- Shields the air-pressure sensor of a small indoor drone, which uses it to hold height. Propeller gusts must be damped, but slow pressure changes must get through.
- The sensor's metal lid is 2.5 x 2.0 mm, with a 0.3 mm port 0.7 mm from its centre.
- Facing the lid, 2.2 mm above it when the body is closed, is the flat end of a round post, 4.7 mm across and centred on the lid.
- The post belongs to the body's upper half, which is lowered straight onto the lower half. The part travels with the post and must not glue itself to the sensor.
- Heights vary by a few tenths of a millimetre between craft.
- 150,000 a year, placed by hand.

Air must seep through, so the pad is open-cell foam. A solid rubber would seal the port.

It is 4 x 4 mm, which covers the lid with 0.75 mm to spare along its length and 1 mm across it, so a pad placed slightly off still covers the port. At 3.0 mm thick it is squeezed by 0.8 mm in the 2.2 mm gap. That is about a quarter of its height: enough to stay in contact when the gap varies by a few tenths, and soft enough to put little force on the sensor.

Adhesive goes on the upper face only. The pad then hangs from the post, and the face over the port stays dry and open.

A flat pad is a natural job for a steel-rule die, cut from sheet that already carries its adhesive. The corners are rounded to 0.8 mm.

CAD program (build123d, mm):

```python
"""Barometer foam."""

from build123d import *

PAD_CORNER = 0.8
BAROMETER_FOAM = (4.0, 4.0, 3.0)

with BuildPart() as part:
    with BuildSketch():
        RectangleRounded(*BAROMETER_FOAM[:2], PAD_CORNER)
    extrude(amount=BAROMETER_FOAM[2])

result = part.part
```
